- Job: press on one corner of a microplate, so that the plate always lies against the two opposite sides of its pocket in a robot's shuttling carrier.
- Datum: the pocket's sharp corner at the carrier's underside. "In" runs along the diagonal towards the pocket's middle.
- The carrier is 7 mm thick, with the pocket floor 3 mm up. A 9 mm round opening goes through it, centred 1.2 mm in.
- Plate corners have radii of 1.6 to 4.8 mm. Once seated, their tips lie 1.5 to 2.8 mm in.
- A flat seat in the underside is 1 mm deep and 6.4 mm wide. It runs parallel to the diagonal, 18 mm to the left of it (seen from above, looking in), from 6 mm in to 12 mm out. Its middle line has two M2 threads, 2 and 8 mm out.
- A fixed surface passes 5 mm below the carrier.
- Wanted push: 1 to 3 N. Plates are lowered in by hand.
- Splashes, soap, 70% alcohol, 5 to 40 °C.
- 800 a year.

The corner tips differ by 1.3 mm, yet the push must stay within 1 to 3 N, so the spring has to be soft. A 5 mm wide finger bending over the carrier's 7 mm would give 39 N/mm. I therefore put the bending into a blade on edge under the carrier, 15 mm long, 2.3 mm high and 0.38 mm thick. In bending it gives 1.8 N/mm, and its twist softens that further. I expect 1.1 to 2.5 N, to be tested.

The finger stands 3.9 mm in, so plates push it back by 1.1 to 2.4 mm. Its lip flares at 45° and ends 1 mm above the carrier, where it catches a descending plate. The blade reaches 4.1 mm down and clears the surface below by 0.9 mm.

It is laser-cut from hard 301 strip and bent at 1.6 mm radius, about four thicknesses, to avoid cracks. At 2.5 N the blade's root sees 2.5 x 14.2 / 0.055 = 640 MPa, so both its ends have 0.8 mm fillets. Two M2 screws hold the foot.

CAD program (CadQuery, mm):

```python
"""Plate spring. A finger at the nest's corner, on a blade that stands on edge under the carrier; it follows plate corners of R1.6 to R4.8."""

from math import cos, radians, sin
import cadquery as cq

LEAF_T = 0.38
LEAF_R = 1.6
LEAF_W = 5
LEAF_REACH = 3.9
LEAF_RISE = 3.8
LEAF_LIP = 4
LEAF_FLARE = 45
LEAF_SINK = 1
LEAF_ARM = 15
LEAF_BLADE = (-4.1, -1.8)
LEAF_ROOT = 0.8
LEAF_FOOT = 6
CLEAR = {2: 2.4, 3: 3.4, 4: 4.5}

LEAF_HOLES = [(x, -LEAF_ARM - LEAF_FOOT / 2) for x in (2, 8)]


def folded(rise, angle, length, span):
    """Sheet that stands up to the rise, bends over by the angle and runs on for the length."""
    inner, outer = LEAF_R, LEAF_R + LEAF_T
    bend = radians(angle)

    def at(radius, turn, along=0):
        return (
            outer - LEAF_REACH - radius * cos(turn) + along * sin(turn),
            rise + radius * sin(turn) + along * cos(turn),
        )

    return (
        cq.Workplane("XZ")
        .workplane(offset=span[0])
        .moveTo(-LEAF_REACH, LEAF_BLADE[0])
        .lineTo(*at(outer, 0))
        .threePointArc(at(outer, bend / 2), at(outer, bend))
        .lineTo(*at(outer, bend, length))
        .lineTo(*at(inner, bend, length))
        .lineTo(*at(inner, bend))
        .threePointArc(at(inner, bend / 2), at(inner, 0))
        .lineTo(LEAF_T - LEAF_REACH, LEAF_BLADE[0])
        .close()
        .extrude(span[1] - span[0])
    )


low, high = LEAF_BLADE
finger = folded(LEAF_RISE, LEAF_FLARE, LEAF_LIP, (-LEAF_W / 2, LEAF_W / 2))

# Blade and foot
blade = cq.Workplane("XY").box(LEAF_T, LEAF_ARM, high - low, centered=False).translate((-LEAF_REACH, -LEAF_ARM, low))
foot = folded(
    LEAF_SINK - LEAF_T - LEAF_R,
    90,
    LEAF_HOLES[0][0] + LEAF_REACH - LEAF_T - LEAF_R,
    (LEAF_ARM, LEAF_ARM + LEAF_FOOT),
)
spring = (
    finger.union(blade)
    .union(foot)
    .edges("|X")
    .edges(cq.selectors.BoxSelector((-LEAF_REACH - 1, -LEAF_ARM - 1, high - 0.1), (0, 0, high + 0.1)))
    .fillet(LEAF_ROOT)
)

# The rounded foot, and its screw holes
(near, y), (far, _) = LEAF_HOLES
pad = (
    cq.Workplane("XY", origin=((near + far) / 2, y, LEAF_SINK - LEAF_T))
    .slot2D(far - near + LEAF_FOOT, LEAF_FOOT)
    .extrude(LEAF_T)
)
holes = (
    cq.Workplane("XY", origin=(0, 0, LEAF_SINK - LEAF_T))
    .pushPoints(LEAF_HOLES)
    .circle(CLEAR[2] / 2)
    .extrude(LEAF_T)
)

result = spring.union(pad).cut(holes)
```
